Job: a second toothed rim that supports the inboard side of a small robot's track and is cemented onto the main sprocket's hub.

Take z = 0 as the middle of your rim. The hub's spigot comes in from the +z side and ends at z -2.1. It is 11.9 mm across with two flats 9.9 mm apart at its end, widening by 0.5° a side, and it has stop faces at z 2.1. One tooth of the main sprocket points midway between the flats, and yours must line up with it.

The track has 8.1 mm pitch and 3.2 mm knuckles, and 20 links make one turn. Teeth enter windows 3.8 mm wide, centred on z = 0. A bar crosses each window at radius 27.9.

It may see the full stall torque of 0.25 N m, 14.5 N of weight and 8.7 N sideways in a skid. The people who fit it are in a hurry, so it shouldn't be possible to put it on wrongly. We make 6,000 a year, in moulds without slides.

To rule out a wrong fit I make both faces alike, so the part goes on either way up. It is moulded in ABS, which solvent cement joins to an ABS hub.

Twenty teeth match the track. The rim is 2.2 mm thick, which leaves 0.8 mm on each side in the windows. The teeth end at radius 27.75, just inside the bar. The tooth that carries the mould's gate is cut back by 0.5 mm, so that the gate's stub clears the links.

A plain 2.2 mm web joins the rim to a hub 4.2 mm long with a wall of about 1.8 mm. The bore is 12.05 mm with flats 10.05 mm apart. That leaves 0.08 to 0.15 mm for cement and moulding tolerance, and lead-ins at both ends help it on. The flats line the teeth up and could carry the torque without the cement, at roughly 12 MPa.

CAD program (CadQuery, mm):

```python
"""Sprocket inner. z = 0 is the middle of the rim. Both faces are alike, so it goes on either way up."""

import math
import cadquery as cq

EDGE = 0.3
COVE = 0.5
GATE_ROOM = 0.5  # for the stub that a moulding's gate leaves
PITCH = 8.1
KNUCKLE_R = 1.6
TEETH = 20
SPROCKET_D = 55.5
RIM_T = 2.2
TOOTH_W = 4.6
TOOTH_TIP_R = 1.1
TOOTH_ROOT_R = 1.0
PITCH_R = PITCH / 2 / math.sin(math.pi / TEETH)
ROOT_R = PITCH_R - KNUCKLE_R - 0.02
BAND_R, BAND_H, RIVET_D = (21.2, 23.5), 0.3, 1.3
WALL = 1.8
SPIGOT_D, SPIGOT_AF, INNER_HUB_L, LEAD_IN = 11.9, 9.9, 4.2, 0.6  # the inner half is keyed and cemented on the outer half's spigot
MOULD_PLAY = 0.15


def polar(r, degrees, x=0.0, y=0.0):
    return (x + r * math.cos(math.radians(degrees)), y + r * math.sin(math.radians(degrees)))


def turned(points):
    """A profile of (radius, z) points revolved about z."""
    return cq.Workplane("XZ").polyline(points).close().revolve(360, (0, 0), (0, 1))


def toothed_rim():
    """The upper half of a ring of teeth, from z = -RIM_T / 2 to 0, with its raised band and dummy rivets."""
    tip = SPROCKET_D / 2 - TOOTH_TIP_R
    flank = polar(TOOTH_TIP_R, 62, tip)
    tooth = (
        cq.Workplane("XY")
        .polyline([flank, (ROOT_R - 0.5, TOOTH_W / 2), (ROOT_R - 0.5, -TOOTH_W / 2), (flank[0], -flank[1])])
        .threePointArc((SPROCKET_D / 2, 0), flank)
        .close()
        .extrude(-RIM_T / 2)
        .val()
    )
    rim = (
        cq.Workplane("XY")
        .circle(ROOT_R)
        .circle(BAND_R[0] - 1)
        .extrude(-RIM_T / 2)
        .polarArray(0, 0, 360, TEETH)
        .eachpoint(lambda loc: tooth.moved(loc), combine=True)
        .edges("|Z")
        .filter(lambda e: abs(math.hypot(e.Center().x, e.Center().y) - ROOT_R) < 0.01)
        .fillet(TOOTH_ROOT_R)
    )
    band = turned([(BAND_R[0] - 0.1, 0), (BAND_R[0], BAND_H), (BAND_R[1], BAND_H), (BAND_R[1] + 0.1, 0)])
    rivet = cq.Solid.makeCone(RIVET_D / 2, RIVET_D / 4, 0.4, cq.Vector(0, 0, BAND_H))
    rivets = (
        cq.Workplane("XY")
        .polarArray(sum(BAND_R) / 2, 0, 360, TEETH)
        .eachpoint(lambda loc: rivet.moved(loc))
    )
    return rim.union(band).union(rivets)


def two_flats(d, across, z):
    """A round section with two flats, for the bore and its lead-ins."""
    r, y = d / 2, across / 2
    x = math.sqrt(r**2 - y**2)
    return (
        cq.Workplane("XY", origin=(0, 0, z))
        .moveTo(-x, -y)
        .lineTo(x, -y)
        .threePointArc((r, 0), (x, y))
        .lineTo(-x, y)
        .threePointArc((-r, 0), (-x, -y))
        .close()
    )


# A plain web carries the rim
web, top, hub = RIM_T / 2, INNER_HUB_L / 2, SPIGOT_D / 2 + WALL
bore, across = SPIGOT_D + MOULD_PLAY, SPIGOT_AF + MOULD_PLAY
sprocket = (
    turned([(0, 0), (BAND_R[0] - 0.5, 0), (BAND_R[0] - 0.5, web), (hub + 0.1, web), (hub, top), (0, top)])
    .edges("%CIRCLE")
    .filter(lambda e: abs(e.radius() - hub - 0.1) < 0.01)
    .fillet(COVE)
    .union(toothed_rim().translate((0, 0, web)))
)
sprocket = sprocket.cut(two_flats(bore, across, 0).extrude(top))

narrowing = 2 * (LEAD_IN + EDGE) * math.tan(math.radians(14))
lead_in = cq.Solid.makeLoft(
    [
        two_flats(bore + EDGE, across + EDGE, top).val(),
        two_flats(bore + EDGE - narrowing, across + EDGE - narrowing, top - LEAD_IN - EDGE).val(),
    ]
)
sprocket = sprocket.cut(cq.Workplane(obj=lead_in))

# The gated tooth is cut back, so that the stub clears the links
gate = (
    cq.Workplane("XY")
    .box(SPROCKET_D / 2 + GATE_ROOM, TOOTH_W, top, centered=(False, True, False))
    .translate((SPROCKET_D / 2 - GATE_ROOM, 0, 0))
)
sprocket = sprocket.cut(gate).mirror("XY", union=True)

result = sprocket
```
